Between a robot's column and its head there is a slim neck that should glow softly, lit by a ring of blue LEDs inside the head. Heights are from the column cap's top. The cover's foot dips into a 92 mm hole in the cap, and it has to be lowered over a neck with 84 mm flanges. At 121 mm it carries a flat ring of 0.2 kg whose inner radius is 94 mm. It hangs from the head plate, 134.5 mm up, by three 3.5 mm tapping screws on an 86 mm radius, which reach 11 mm below the plate. The LED board fills the space from 46 to 80 mm radius, 128 to 130 mm up. It is wiped with disinfectant; 20 a year.

The shape is a trumpet with bosses inside, at 20 a year: I print it in white nylon powder. A 2 mm wall of PA12 lets the blue light through and scatters it. Straight from the powder, though, its surface is rough and slightly porous, and holds dirt that a wipe with disinfectant doesn't reach. So I have the print vapour-smoothed all over, which closes the pores, before the ring is bonded on.

The waist is squeezed between two neighbours. At 90 mm outside it has 1 mm of air in the cap's hole, and at 86 mm inside it passes the flanges with 1 mm too. The foot dips 3 mm below the cap's top to hide the edge.

Above the waist the wall flares on a 74 mm radius to a 99 mm rim. The flare is cut off level just before it would run flat, which leaves a land nearly 3 mm wide for bonding the ring.

Three 9 mm bosses rise from the flare to the head plate, 1.5 mm outside the LED board. Their 2.8 mm holes are 12.5 mm deep, a little more than the screws need.

CAD program (build123d, mm):

```python
"""Neck cover. The opal trumpet. Three bosses reach up to the head plate.

z = 0 is the cover's foot, 3 mm below the cap's top.
"""

import math
from build123d import *

SKIN = 1.52
DECK_T = 6.35
TOP_T = 7.94
FOOT_T = 12.7


def polar(r, bearing):
    return (r * math.sin(math.radians(bearing)), -r * math.cos(math.radians(bearing)))


def circle_of(r, count, first=0):
    return [polar(r, first + 360 * k / count) for k in range(count)]


NECK_R, FLARE_R, FLARE_RISE, NECK_RIM = 45, 74, 1.5, 99
HEAD_R = 167.5
HEAD_Z = 1425
WHEEL_D = 140
AXLE_Z = WHEEL_D / 2
BUMP = 12
CARRIER_H = 52
PAD_T = 4
CHASSIS_Z = AXLE_Z + CARRIER_H / 2 + BUMP + PAD_T
CHASSIS_TOP = CHASSIS_Z + DECK_T
DECK_POST_L = 265
DECK_Z = CHASSIS_TOP + DECK_POST_L
DECK_TOP = DECK_Z + DECK_T
FOOT_TOP = DECK_TOP + FOOT_T
COLUMN_POST_L = 852
TOP_Z = FOOT_TOP + COLUMN_POST_L
TOP_TOP = TOP_Z + TOP_T
CAP_SPACER = 40
CAP_TOP = TOP_TOP + CAP_SPACER + SKIN
NECK_L = 176
NECK_Z, NECK_WALL, COVER_BOSSES = CAP_TOP - 3, 2, circle_of(86, 3, 60)
HEAD_PLATE_Z = TOP_TOP + NECK_L


def outline(points, plane=Plane.XZ):
    """A sketch through points (x, y), or (x, y, radius) where the corner is round."""
    with BuildSketch(plane) as sketch:
        with BuildLine():
            Polyline(*[p[:2] for p in points], close=True)
        make_face()
        for x, y, radius in (p for p in points if len(p) == 3):
            fillet(sketch.vertices().sort_by_distance((x, y, 0))[0], radius)
    return sketch.sketch


def beside(points, t):
    """The line that runs t to the left of the one through points."""
    ways = [(Vector(b[:2]) - Vector(a[:2])).normalized() for a, b in zip(points, points[1:])]
    line = []
    for p, before, after in zip(points, ways[:1] + ways, ways + ways[-1:]):
        q = Vector(p[:2]) + Vector(0, 0, 1).cross(before + after) * (t / (1 + before.dot(after)))
        line.append((q.X, q.Y, *(r - math.copysign(1, before.cross(after).Z) * t for r in p[2:])))
    return line


def wall(points, t, plane=Plane.XZ):
    """The section of a sheet of thickness t that lies to the left of the line through points."""
    return outline([*points, *beside(points, t)[::-1]], plane)


def boss(d, z0, z1, points=((0, 0),), on=Location(), mode=Mode.ADD):
    with Locations(*[on * Pos(x, y, (z0 + z1) / 2) for x, y in points]):
        Cylinder(d / 2, abs(z1 - z0), mode=mode)


def bore(d, z0, z1, points=((0, 0),), on=Location()):
    boss(d, z0, z1, points, on, Mode.SUBTRACT)


top = HEAD_Z - NECK_Z
line = [(NECK_R, 0), (NECK_R, top + FLARE_RISE, FLARE_R), (HEAD_R, top + FLARE_RISE)]
with BuildPart() as cover:  # white PA12, vapour-smoothed all over before the ring is bonded on
    revolve(wall(line, NECK_WALL), Axis.Z)
    boss(2 * NECK_RIM, 0, top, mode=Mode.INTERSECT)
    boss(9, top - 7.5, HEAD_PLATE_Z - NECK_Z, COVER_BOSSES)
    revolve(outline([*line, (HEAD_R, 0)]), Axis.Z, mode=Mode.SUBTRACT)
    bore(2.8, HEAD_PLATE_Z - NECK_Z - 12.5, HEAD_PLATE_Z - NECK_Z, COVER_BOSSES)

result = cover.part
```
